The inner link of a small SCARA arm joins two reducers whose upright axes are 225 mm apart. Datum: the link's underside at the shoulder axis, x toward the elbow.

- Shoulder reducer, from below: 72 mm body, which ends at height 26; output face at height 29, 58 mm across, eight M5 threads on a 44 mm circle.
- Elbow reducer, from above: 64 mm body, which ends at height 14; output face at height 11, 50 mm across, eight M4 threads on a 38 mm circle.
- Hardened stop pins, pressed in: one of 16 mm pointing down at x 68, 23 mm deep; two of 12 mm pointing up at x 171.6, y ±16.8, 14 mm deep.
- The arm's base ends 10 mm below the datum, and the next link starts at height 49. The pins stand 9 and 10 mm out into those gaps.
- Beyond the elbow hang 9 kg, centred 118 mm past its axis. The shoulder turns with up to 56 N m.
- 120 a year.

The reducers overlap in height, so each sinks into the link from its own side. That keeps the link at 38 mm and the arm low. The shape is a bar with round ends of 49 mm radius, sand-cast in A356: a pattern pays at 120 a year, a die would not.

Between the hubs it is open below, with two pockets and a 6 mm rib under a 6 mm roof. They draw from the sand with 2 degrees of taper. Where the pockets start, the load is 9 × 9.81 × 0.263 = 23 N m, or about 3.5 MPa, so stiffness and castable walls set the sizes.

Both faces, the reducer seats and the pin holes are milled. The seats leave floors of 9 and 11 mm, in which the screw heads are sunk. Solid metal is left round all three pins.

The part in CadQuery (millimetres):

```python
"""First link."""

import math
import cadquery as cq

CLEAR = {3: 3.4, 4: 4.5, 5: 5.5, 6: 6.6, 8: 9}
CAP_HEAD = {3: 5.5, 4: 7, 5: 8.5, 6: 10, 8: 13}
PEDESTAL_TOP = 952
LINK_1 = 225
DRAFT = 1
BASE_H = 163
J1_STOP_R = 68
J2_STOP_R = 56
J2_STOP_ANGLE = 162.5
J1_PIN = (16, 23, 9)
J2_PIN = (12, 14, 10)
STOP_TIGHT = 0.03
ARM_R = 49
ARM1_Z = 1125
ARM1_H = 38
ARM2_Z = 1174
ARM1_POCKET = (121, 82, 39)
REDUCER_20 = (96, 84, 72, 60, 51, 58, 44, 5, 39)
REDUCER_17 = (88, 76, 64, 52, 43, 50, 38, 4, 38)
SIDES = (-1, 1)


def cos(degrees):
    return math.cos(math.radians(degrees))


J2_STOPS = [(LINK_1 + J2_STOP_R * cos(J2_STOP_ANGLE), j * J2_STOP_R * cos(J2_STOP_ANGLE - 90)) for j in SIDES]

J1_SEAT = PEDESTAL_TOP + BASE_H + REDUCER_20[8] - ARM1_Z
J2_SEAT = ARM2_Z - REDUCER_17[8] - ARM1_Z


def first_link_hollows():
    """Two pockets with a rib between them."""
    x, length, width = ARM1_POCKET
    pocket = (
        cq.Workplane("XY", origin=(x, width / 2 + 3, 0))
        .placeSketch(cq.Sketch().rect(length, width).vertices().fillet(10))
        .extrude(ARM1_H - 6, taper=2)
        .faces(">Z")
        .edges()
        .fillet(3)
    )
    return pocket, pocket.mirror("XZ", (0, 0, 0))


def recess(reducer, deep):
    """A stepped reducer recess with a lead-in, from its mouth at z = 0 upwards."""
    mouth, step = reducer[2] / 2 + 2, reducer[5] / 2
    return (
        cq.Workplane("XZ")
        .polyline([
            (0, 0),
            (mouth + 1, 0),
            (mouth, 1),
            (mouth, deep - 2),
            (step, deep - 2),
            (step, deep),
            (0, deep),
        ])
        .close()
        .revolve(360, (0, 0), (0, 1))
    )


link = (
    cq.Workplane("XY")
    .center(LINK_1 / 2, 0)
    .slot2D(LINK_1 + 2 * ARM_R, 2 * ARM_R)
    .extrude(ARM1_H, taper=DRAFT)
)
for hollow in first_link_hollows():
    link = link.cut(hollow)

link = link.cut(recess(REDUCER_20, J1_SEAT)).cut(
    recess(REDUCER_17, ARM1_H - J2_SEAT)
    .rotate((0, 0, 0), (1, 0, 0), 180)
    .translate((LINK_1, 0, ARM1_H))
)

link = (
    link.faces(">Z")
    .workplane(origin=(0, 0, ARM1_H))
    .polarArray(REDUCER_20[6] / 2, 22.5, 360, 8)
    .cboreHole(CLEAR[5], CAP_HEAD[5] + 1, 5.5, ARM1_H - J1_SEAT)
)
link = (
    link.faces("<Z")
    .workplane(origin=(LINK_1, 0, 0))
    .polarArray(REDUCER_17[6] / 2, 22.5, 360, 8)
    .cboreHole(CLEAR[4], 8, 4.5, J2_SEAT)
)
link = (
    link.faces("<Z")
    .workplane(origin=(0, 0, 0))
    .pushPoints([(J1_STOP_R, 0)])
    .hole(J1_PIN[0] - STOP_TIGHT, J1_PIN[1])
)
link = (
    link.faces(">Z")
    .workplane(origin=(0, 0, ARM1_H))
    .pushPoints(J2_STOPS)
    .hole(J2_PIN[0] - STOP_TIGHT, J2_PIN[1])
)

result = link
```
